- Links the left middle and rear wheels of a small rover, and swings 25 degrees each way, against stops, under a suspension arm.
- Datum: its pivot; x to the tail, z up, sideways from the arm's plane.
- Arm: a tongue 12.8 thick comes down from above, 14.8 over its bushes' flanges, with its front face 7.5 ahead of the pivot and down to 9 below it. The arm rises 7 degrees toward the tail, and the tongue is square to it. Pivot sleeve 5.95 x 20.8, M4 screw put in from inboard.
- Middle motor: shaft at x = -73.25, z = -50.5. Gearbox 22.5 x 18.8, inner face 8.2 inboard; two M3 holes 17.5 apart, 20.5 from the shaft; a peg 4 x 2 on the inner face, 11 from the shaft. Its wheel begins 16.1 outboard.
- Rear servo: steering axis at x = 73.25, 2 outboard; ears at z = 5.5; case 40.4 x 20, 30.3 of it toward the pivot; ear holes 48.5 x 10. A steering plate turns at z = -5.5.
- The body's side is 12 inboard, but only ahead of x = -46 and, on level ground, above z = 4.
- Leads: those of both wheels' motors and of the servo go up behind the tongue. Their plugs, 5.8 x 4.5 and 7.9 x 2.6, must pass.
- Knock: 40 N up at the rear wheel.
- 100 a year.

The pivot lies midway between the axles, so both wheels carry the same load. One PETG print joins a level deck for the servo to a leg that falls to the middle axle. It is printed on its inner side, so the layers follow this arch.

The motor lies inside the leg, at 39 degrees, in a pocket 23.5 mm wide. That keeps the bogie 25 mm thick, 4 mm clear of the wheel. Two screws go into inserts in the 4.8 mm wall behind the motor.

The tongue hangs in a slot 15.2 mm wide, whose two front faces meet it at 25 degrees each way. The sleeve passes through the inner cheek and is screwed against an insert in the outer one. A 2 mm relief lets the leg rise past the body's side with 1 mm to spare.

A weak place is the 4.7 x 10 mm strip beside the servo. In a knock, the rear ear screws pull with 28 N: 28 x 45 / 78 = 16 MPa from bending. The pull is 12.7 mm beside the strip's middle, so twist adds up to 28 x 12.7 / 55 = 6.5 MPa of shear, which makes 20 MPa in all. The weakest place lies just ahead of the strip, where the hole for the servo's lead leaves only 2.3 x 10 mm: 28 x 46 / 38 = 34 MPa from bending. Outboard of the hole, only a 1.4 mm web ties the strip to the deck, too thin to count on. Without it, twist adds 28 x 13.9 / 15 = 26 MPa of shear, which makes 56 MPa in all. Printed PETG breaks at about 45 MPa along its layers, so the bogie as drawn can break in a knock.

It needs a rib on top of the deck's inner edge, 2.3 mm wide and 10 mm high, from x = 26 to x = 60. The weakest place is then 2.3 x 20 mm: 28 x 46 / 153 = 8.4 MPa from bending and 28 x 13.9 / 33 = 12 MPa of shear, which makes 22 MPa in all. The rib prints flat on the bed, and the servo's lead and plug still pass beside it.

CAD program (CadQuery, mm):

```python
"""Left bogie. About its pivot, y = 0 in the arm's plane and +y inboard."""

import math
import cadquery as cq

WHEEL_D = 65
AXLE_Z = WHEEL_D / 2
FRONT_X, REAR_X = -129, 164  # axles, from the arm's pivot on the body
MIDDLE_X = (FRONT_X + REAR_X) / 2
STEER_Y = 99  # steering axes and corner wheels
MIDDLE_Y = 125.6  # middle wheels
BOGIE_X, BOGIE_Z = (MIDDLE_X + REAR_X) / 2, 83  # bogie pivot
SEAT_Z = 88.5  # the servos' ears
BAR_Y = 97
BAR_RISE = 7  # degrees, toward the tail
MOTOR_SLANT = 39  # degrees
BOGIE_SWING = 25
M3_INSERT, M4_INSERT = 4, 5.6  # holes for heat-set inserts that are 4.6 and 6.3 over the knurl
SERVO_INSERT_DEPTH = 6.5
PRINT_PLAY = 0.3
LEAD_IN, MOUTH = 0.4, 0.6  # chamfers on bores and windows, and on sockets, slots and forks
BLEND_R = 3
FITTING_L = 15
HEEL = 9  # the tongue's stop face below its pivot
BUSH_BORE = 6
PIVOT_GAP = 15.2
LINK_T, DECK_T = 25, 10
OUTER_Y = 109  # the bogie's outer face, from the rover's middle
DECK_END = 20  # beyond the steering axis
CORNER_R = 0.8
LEG_W, LEG_END, LEG_BLEND = 29, 5, 30
POCKET_W, POCKET_END, POCKET_CHAMFER = 23.5, 54, 4
LEG_RELIEF = (-72, -46, -27.7, 2)  # from x, to x, above z, depth
SLOT_FRONT, SLOT_REAR = -15, 20
SLOT_STOP = 6.7  # height of the upper stop face
SLOT_THROAT, SLOT_RELIEF = 13, 32  # room for the leads behind the tongue
TUNNEL_AT, TUNNEL = (-35, -5, -19), (24, 8, 6.5)  # passes the middle motor's plug: its lower front end and its size
PEG_RELIEF_D, PEG_RELIEF_DEPTH = 4.6, 2.5  # for the peg on the motor's gearbox
GROOVE_Y, GROOVE_W, GROOVE_H = 10.6, 2.2, 3  # for the rear servo's lead
LEAD_HOLE_X, LEAD_HOLE_L, LEAD_HOLE_W = -36.3, 8.6, 3.2  # passes that servo's plug, beside its ear
PLATE_CHAMFER = 1.2
MOTOR_T = 18.8
MOTOR_HOLES = [(-20.5, y) for y in (-8.75, 8.75)]
MOTOR_PEG = 11
MOTOR_IN = 18  # from the wheel's centre plane to the gearbox
SERVO_L = 40.4
SERVO_W = 20
SERVO_AXIS = 10.1
SERVO_MID = SERVO_AXIS - SERVO_L / 2
EAR_HOLES = [(SERVO_MID + x, y) for x in (-24.25, 24.25) for y in (-5, 5)]  # 48.5 x 10


def polar(radius, degrees):
    return radius * math.cos(math.radians(degrees)), radius * math.sin(math.radians(degrees))


def turned(x, y, degrees):
    """The point x, y of a frame that is turned by degrees."""
    c, s = polar(1, degrees)
    return x * c - y * s, x * s + y * c


def both_sides(half):
    """A closed outline from its +y half."""
    return [*[(x, -y) for x, y in half], *[(x, y) for x, y in reversed(half) if y]]


def upright(y):
    """A workplane with x and z, that extrudes toward -y."""
    return cq.Workplane("XZ", origin=(0, y, 0))


BOGIE_INNER = BAR_Y - OUTER_Y + LINK_T  # its inner face, from the arm's plane


def cut_servo_seat(inboard):
    """A servo's window, open to the outside, with the holes for its inserts."""
    window = (
        cq.Workplane(origin=(SERVO_MID, -inboard * SERVO_W / 4, 0))
        .box(SERVO_L + 2 * PRINT_PLAY, 1.5 * SERVO_W + 2 * PRINT_PLAY, 4 * DECK_T)
    )
    top = SERVO_L / 2 + PRINT_PLAY + LEAD_IN
    bottom = top - 2 * LEAD_IN
    lead_in = (  # lead-in at both ends
        upright(inboard * (SERVO_W / 2 + PRINT_PLAY))
        .center(SERVO_MID, 0)
        .polyline([(-top, 0), (-bottom, -2 * LEAD_IN), (bottom, -2 * LEAD_IN), (top, 0)])
        .close()
        .extrude(inboard * 1.5 * SERVO_W)
    )
    holes = cq.Workplane().pushPoints(EAR_HOLES).circle(M3_INSERT / 2).extrude(-SERVO_INSERT_DEPTH)
    return window.union(lead_in).union(holes)


def cut_lead_groove(length):
    """A groove along x in an underside, into which a lead is pressed. It slants at 45 degrees, so that its lip carries the lead."""
    y, z = polar(-GROOVE_H, 45)
    lip = cq.Workplane("YZ").rect(2 * LEAD_IN, 4 * LEAD_IN).extrude(length)  # a blunt lip
    return (
        cq.Workplane("YZ")
        .center(y, GROOVE_H - GROOVE_W / 2 + z)
        .slot2D(2 * GROOVE_H + GROOVE_W, GROOVE_W, 45)
        .extrude(length)
        .union(lip)
    )


deck, end, half = SEAT_Z - BOGIE_Z, REAR_X - BOGIE_X + DECK_END, FITTING_L / 2
axle, slope = (MIDDLE_X - BOGIE_X, AXLE_Z - BOGIE_Z), math.tan(math.radians(MOTOR_SLANT))
back = BAR_Y - MIDDLE_Y + MOTOR_IN + MOTOR_T  # the motor's seat
pocket = POCKET_W / 2


def leg(along, across):
    x, z = turned(along, across, MOTOR_SLANT)
    return axle[0] + x, axle[1] + z


def leg_meets(across, z):
    x0, z0 = leg(0, across)
    return x0 + (z - z0) / slope, z


crook = leg_meets(-LEG_W / 2, deck - DECK_T)
bogie = (
    upright(BOGIE_INNER)
    .polyline([
        leg(LEG_END, -LEG_W / 2), crook, (end, deck - DECK_T), (end, deck),
        leg_meets(LEG_W / 2, deck), leg(LEG_END, LEG_W / 2),
    ])
    .close()
    .extrude(LINK_T)
)
bogie = bogie.edges("|Y").edges(cq.NearestToPointSelector((crook[0], 0, crook[1]))).fillet(LEG_BLEND)
bogie = bogie.edges("|Y").edges(">Z").edges("<X").fillet(BLEND_R)
bogie = bogie.edges("|Y").edges("<X or <Z").fillet(CORNER_R)
bogie = bogie.edges("|Y").edges(">X").chamfer(PLATE_CHAMFER)

# Pocket for the middle motor, with a lead-in, the holes for its inserts and a seat for its peg
slant_x, slant_z = polar(1, MOTOR_SLANT)
motor = cq.Plane(origin=(axle[0], back, axle[1]), xDir=(slant_x, 0, slant_z), normal=(0, -1, 0))
shape = [(0, pocket), (POCKET_END - POCKET_CHAMFER, pocket), (POCKET_END, pocket - POCKET_CHAMFER)]
bogie = bogie.cut(cq.Workplane(motor).polyline(both_sides(shape)).close().extrude(LINK_T))


def on_pocket(edge):
    at = motor.toLocalCoords(edge.Center())
    inside = at.x < POCKET_END + LEAD_IN and abs(at.y) < pocket + LEAD_IN
    return inside and edge.Length() > LEG_W - POCKET_W


bogie = bogie.edges("<Y").filter(on_pocket).chamfer(LEAD_IN)
bogie = bogie.cut(
    cq.Workplane(motor).pushPoints([(-x, y) for x, y in MOTOR_HOLES]).circle(M3_INSERT / 2).extrude(-LINK_T)
)
bogie = (
    bogie.copyWorkplane(cq.Workplane(motor))
    .pushPoints([(MOTOR_PEG, 0)])
    .cskHole(PEG_RELIEF_D, PEG_RELIEF_D + 2 * LEAD_IN, 90, PEG_RELIEF_DEPTH)
)

# Lets the leg rise past the body's side
low, depth = LEG_RELIEF[2:]
bogie = bogie.cut(
    cq.Workplane("YZ", origin=(LEG_RELIEF[0], 0, 0))
    .polyline([
        (BOGIE_INNER, low), (BOGIE_INNER, deck),
        (BOGIE_INNER - depth, deck), (BOGIE_INNER - depth, low + depth),
    ])
    .close()
    .extrude(LEG_RELIEF[1] - LEG_RELIEF[0])
)

# Slot for the tongue: its two front faces meet the tongue at the ends of the swing
apex = turned(-half / math.cos(math.radians(BOGIE_SWING)), 0, BAR_RISE)
upper = turned(-half, SLOT_STOP, BAR_RISE + BOGIE_SWING)
lower = turned(-half, -3 * HEEL, BAR_RISE - BOGIE_SWING)
roof = deck - DECK_T + GROOVE_H
bogie = bogie.cut(
    cq.Workplane("XZ")
    .polyline([
        (SLOT_FRONT, deck), upper, apex, lower,
        (SLOT_RELIEF, lower[1]), (SLOT_RELIEF, roof), (SLOT_THROAT, roof),
        (SLOT_THROAT, deck - (SLOT_REAR - SLOT_THROAT) * slope), (SLOT_REAR, deck),
    ])
    .close()
    .extrude(PIVOT_GAP / 2, both=True)
)
bogie = (  # lead-in for the bushes' flanges
    bogie.faces(">Z")
    .edges("|X")
    .filter(lambda e: abs(e.Center().y) < PIVOT_GAP / 2 + MOUTH)
    .chamfer(MOUTH)
)
bogie = bogie.cut(cq.Workplane("XZ").circle(M4_INSERT / 2).extrude(LINK_T))
bogie = (
    bogie.copyWorkplane(cq.Workplane("ZX", origin=(0, BOGIE_INNER, 0)))
    .cskHole(BUSH_BORE, BUSH_BORE + 2 * LEAD_IN, 90, BOGIE_INNER)
)
bogie = bogie.cut(cq.Workplane(origin=TUNNEL_AT).box(*TUNNEL, centered=(False, True, False)))

# Seat for the rear servo, and the slot and the groove for its lead
servo = cq.Vector(REAR_X - BOGIE_X, BAR_Y - STEER_Y, deck)
lead_hole = (
    cq.Workplane(origin=(LEAD_HOLE_X, (SERVO_W + GROOVE_W) / 2, 0))
    .rect(LEAD_HOLE_L, LEAD_HOLE_W)
    .extrude(-DECK_T)
)
groove = cut_lead_groove(SLOT_REAR + 2 - (REAR_X - BOGIE_X + LEAD_HOLE_X))
bogie = (
    bogie.cut(cut_servo_seat(1).translate(servo))
    .cut(lead_hole.translate(servo))
    .cut(groove.translate(servo + cq.Vector(LEAD_HOLE_X, GROOVE_Y, -DECK_T)))
)

result = bogie
```
